A gear pinion is held on a servo motor's 32 mm shaft by one M12 screw in the shaft's end. This washer passes the screw's 35 kN preload to the pinion, so that the pinion is clamped against the shaft's shoulder.

The pinion's end has a recess 46 mm across and 12 deep. In its floor is the 32 mm shaft bore with a keyway 10 wide. The shaft ends 2 mm below that floor, so the washer bridges the bore and must not touch the shaft. Nothing, the screw's head included, may stand out of the recess, because the housing is close below. The drive reverses all day, in oil. We build 1,500 robots a year with one each.

Two things settle this washer: it bridges a 32 mm hole under 35 kN, and the screw's head must disappear into a 12 mm recess.

A cap head is 12 mm high by itself, so the screw is countersunk. Its seat is 26.9 mm across and 6.7 deep. The washer is 10 mm thick, which leaves 3.3 mm of full bore under the seat and enough depth to resist dishing. It ends 2 mm inside the recess.

The outside is 44 mm, 1 mm clear all round. With its 1 mm chamfer it bears on a ring from 32 to 42 mm. Less the keyway that is about 550 mm², so 35 kN gives 64 MPa, easy for C45.

The bore is 13.5 mm. The washer is turned from bar and tumbled to take off burrs that could get into the oil.

The part in build123d (millimetres):

```python
"""Pinion washer."""

import math
from collections import namedtuple
from build123d import *

STOCK = 4  # machining stock on cast faces
LEAD_IN = 1
PITCH = {3: 0.5, 4: 0.7, 5: 0.8, 6: 1, 8: 1.25, 10: 1.5, 12: 1.75, 16: 2, 20: 1.5, 24: 3, 32: 1.5, 13.16: 1.337, 20.955: 1.814}
TAP_DRILL = {3: 2.5, 4: 3.3, 5: 4.2, 6: 5, 8: 6.8, 10: 8.5, 12: 10.2, 16: 14, 20: 18.5, 32: 30.5, 13.16: 11.8, 20.955: 19}
CLEAR = {3: 3.4, 4: 4.5, 5: 5.5, 6: 6.6, 8: 9, 10: 11, 12: 13.5, 16: 17.5, 24: 28}
PINION_WASHER = (44, 10)  # the hub overhangs the shaft's end by 2, so the screw's 35 kN clamp it on the shaft's shoulder; the washer presses on it at 64 MPa
CUT = Mode.SUBTRACT
SIDE = Rot(90, 0, 0)


def outline(points):
    """A closed wire through (x, y), or (x, y, radius) where the corner is round."""
    ends = []
    for before, point, after in zip([points[-1], *points], points, [*points[1:], points[0]]):
        at = Vector(*point[:2])
        if len(point) == 2:
            ends.append((at, None, at))
            continue
        u, v = (Vector(*before[:2]) - at).normalized(), (Vector(*after[:2]) - at).normalized()
        half = math.acos(u.dot(v)) / 2
        run = point[2] / math.tan(half)
        ends.append((at + u * run, at + (u + v).normalized() * (point[2] / math.sin(half) - point[2]), at + v * run))
    edges = []
    for (start, middle, end), following in zip(ends, [*ends[1:], ends[0]]):
        edges += [Edge.make_three_point_arc(start, middle, end)] if middle is not None else []
        edges.append(Edge.make_line(end, following[0]))
    return Wire(edges)


def belt(wheels, grow=0):
    """A closed wire laid anticlockwise round wheels (x, y, radius); a negative radius is a hollow corner."""
    if len(wheels) == 1:
        return Wire([Edge.make_circle(wheels[0][2] + grow, Plane((*wheels[0][:2], 0)))])
    pairs = list(zip(wheels, [*wheels[1:], wheels[0]]))
    normals = [math.atan2(b[1] - a[1], b[0] - a[0]) - math.acos((a[2] - b[2]) / math.dist(a[:2], b[:2])) for a, b in pairs]
    rim = lambda wheel, turn: Vector(wheel[0] + (wheel[2] + grow) * math.cos(turn), wheel[1] + (wheel[2] + grow) * math.sin(turn))
    edges = []
    for (a, b), come, go in zip(pairs, [normals[-1], *normals], normals):
        wrap = (go - come) % math.tau if a[2] > 0 else -((come - go) % math.tau)
        edges += [Edge.make_three_point_arc(rim(a, come), rim(a, come + wrap / 2), rim(a, go)), Edge.make_line(rim(a, go), rim(b, go))]
    return Wire(edges)


def slot(x, y, length, height):
    return [(x - (length - height) / 2, y, height / 2), (x + (length - height) / 2, y, height / 2)]


def stack(*layers, edge=0, ends=(-1,)):
    """A solid through (z, wire) layers, with the edges of its first (0) or last (-1) layer rounded."""
    solid = Solid.make_loft([Pos(0, 0, z) * wire for z, wire in layers], ruled=True)
    if not edge:
        return solid
    return solid.fillet(edge, [e for e in solid.edges() if any(abs((e @ 0).Z - layers[k][0]) + abs((e @ 1).Z - layers[k][0]) < 1e-4 for k in ends)])


def profile(points):
    """Half of a turned section, from (radius, z) points."""
    return Face(SIDE * outline(points))


def turned(points):
    return Solid.revolve(profile(points), 360, Axis.Z)


def drum(diameter, z0, z1, at=(0, 0)):
    return Solid.make_cylinder(diameter / 2, abs(z1 - z0), Plane((*at, min(z0, z1))))


def block(x0, x1, y0, y1, z0, z1):
    return Solid.make_box(abs(x1 - x0), abs(y1 - y0), abs(z1 - z0), Plane((min(x0, x1), min(y0, y1), min(z0, z1))))


Facing = namedtuple("Facing", "on d bore")  # a round land, with the cast opening in its middle
Seat = namedtuple("Seat", "on d depth start", defaults=(0,))  # a bore with a lead-in, from start to depth below the face
Groove = namedtuple("Groove", "on d start width")  # behind a bore's wall: a circlip's groove, or a land on the far side
Land = namedtuple("Land", "on width height")  # a flat that the side of a mill cuts, across its x
Window = namedtuple("Window", "on length height depth")  # a slot with round ends and a lead-in


def pilot_depth(holes):
    return holes.depth + (math.ceil(3 * PITCH[holes.d]) if holes.kind == "tap" else 2 * (holes.kind == "ream"))


def removed(feature):
    """The metal that a feature takes away."""
    if isinstance(feature, Facing):
        return [feature.on * drum(feature.d, 0, STOCK + 1)]
    if isinstance(feature, Groove):
        return [feature.on * drum(feature.d, -feature.start, -feature.start - feature.width)]
    if isinstance(feature, Land):
        return [feature.on * block(-feature.width / 2, feature.width / 2, -feature.height / 2, feature.height / 2, 0, STOCK + 2)]
    if isinstance(feature, Window):
        rim = slot(0, 0, feature.length, feature.height)
        return [feature.on * stack(*[(z, belt(rim, grow)) for z, grow in ((-feature.depth, 0), (-LEAD_IN, 0), (0.5, LEAD_IN + 0.5))])]
    r = feature.d / 2
    if isinstance(feature, Seat):
        top = -feature.start
        return [feature.on * turned([(0, -feature.depth), (r, -feature.depth), (r, top - LEAD_IN), (r + LEAD_IN, top), (r + LEAD_IN, top + 0.01), (0, top + 0.01)])]
    above = 8 if feature.kind == "flat" else 1.5
    core = TAP_DRILL[feature.d] / 2 if feature.kind == "tap" else r
    deep = pilot_depth(feature)
    tip = [(0, -deep - 0.6 * core * (feature.kind != "flat")), (core, -deep)]
    step = [(core, -feature.depth), (r, -feature.depth)] if core != r else []
    hole = turned([*tip, *step, (r, above), (0, above)])
    return [feature.on * Pos(*spot) * hole for spot in feature.spots]


def machine(features):
    for feature in features:
        add(removed(feature), mode=CUT)


def revolved(points, *features):
    with BuildPart() as piece:
        revolve(profile(points), Axis.Z)
        machine(features)
    return piece.part


def sleeve(bore, outside, length, edge=0.5):
    r, R = bore / 2, outside / 2
    return [(r + edge, 0), (R - edge, 0), (R, edge), (R, length - edge), (R - edge, length), (r + edge, length), (r, length - edge), (r, edge)]


WASHER_SINK = 26.9  # for ISO 10642 M12
WASHER_SECTION = [(CLEAR[12] / 2, 0), *sleeve(CLEAR[12], *PINION_WASHER, 1)[1:5], (WASHER_SINK / 2, PINION_WASHER[1]), (CLEAR[12] / 2, PINION_WASHER[1] - (WASHER_SINK - CLEAR[12]) / 2)]

result = revolved(WASHER_SECTION)
```
